Mains, cooling air and one cable pass through the back of a desktop machine at this panel. It covers a window of 340 x 66 mm in a 15 mm aluminium rear plate. Datum: the window's centre, x to the right as seen from the machine's front.
- The plate has M4 threads at x = -178, 0 and 178, 39 mm above and below centre.
- Mains inlet at x = -130: body 27.4 x 47.4 mm, upright, with M3 screws 20 mm to each side. Plugs are pushed in and pulled out by hand.
- Fan at x = 70, on the inside: 60 mm square, M4 holes on a 50 mm square. It blows outward, and fingers must not reach its blades.
- M12 cable gland at x = 140.
- Earth connection for the panel itself at x = -90.
- Indoor use; 300 needed yearly.

With only flat features to provide, the panel is laser-cut from 2 mm DC01 steel and powder coated. At 370 x 92 mm it overlaps the window by 15 mm at the ends and 13 mm above and below, and all six screws fall in that overlap.

The fan guard is cut into the sheet itself, which saves a separate grille. Seven upright slots, 4 mm wide at 7 mm pitch, fill a 52 mm circle and leave bars 3 mm wide. A finger cannot pass a 4 mm slot.

The inlet's opening is 28 x 48 mm, 0.3 mm clear all round. A 2 mm sheet is thin for M3 threads that take the pull of a plug, so the holes beside it are 4.2 mm for clinch nuts. A 4 mm hole takes a pressed earth stud, and the spot round it is masked, since paint would insulate the lug. The gland has a plain 12.3 mm hole.

The model, in CadQuery:

```python
"""Rear panel."""

import cadquery as cq

CLEARANCE = {3: 3.4, 4: 4.5, 5: 5.5, 6: 6.6, 8: 9}  # ISO 273, medium
CLINCH_D = {3: 4.2, 4: 5.4}
STUD_D = 4
REAR_WINDOW = (340, 66)
PANEL_T = 2
PANEL_EARTH = (-90, 0)
INLET_X, FAN_X, GLAND_X = -130, 70, 140
FAN_HOLE = 25


def corners(a, b, at=(0, 0)):
    return [(at[0] + i * a, at[1] + j * b) for i in (-1, 1) for j in (-1, 1)]


def row(count, pitch):
    return [(k - (count - 1) / 2) * pitch for k in range(count)]


def span(size, mid=0):
    return mid - size / 2, mid + size / 2


PANEL_SCREWS = [(x, z) for x in row(3, REAR_WINDOW[0] / 2 + 8) for z in span(REAR_WINDOW[1] + 12)]
INLET_SCREWS = [(x, 0) for x in span(40, INLET_X)]

panel = (
    cq.Workplane("XY")
    .rect(REAR_WINDOW[0] + 30, REAR_WINDOW[1] + 26)
    .extrude(-PANEL_T)
    .edges("|Z")
    .fillet(4)
)

# IEC 60320 C14 inlet with fuse and switch
inlet = (
    cq.Workplane("XY")
    .center(INLET_X, 0)
    .rect(28, 48)
    .extrude(-PANEL_T)
    .edges("|Z")
    .fillet(2)
)
panel = panel.cut(inlet)

for x in row(7, 7):  # fan guard
    panel = (
        panel.pushPoints([(FAN_X + x, 0)])
        .slot2D(2 * (26**2 - x**2) ** 0.5, 4, 90)
        .cutBlind(-PANEL_T)
    )

result = (
    panel.pushPoints(PANEL_SCREWS + corners(FAN_HOLE, FAN_HOLE, (FAN_X, 0)))
    .hole(CLEARANCE[4])
    .pushPoints(INLET_SCREWS)
    .hole(CLINCH_D[3])
    .pushPoints([PANEL_EARTH])
    .hole(STUD_D)
    .pushPoints([(GLAND_X, 0)])
    .hole(12.3)
)
```
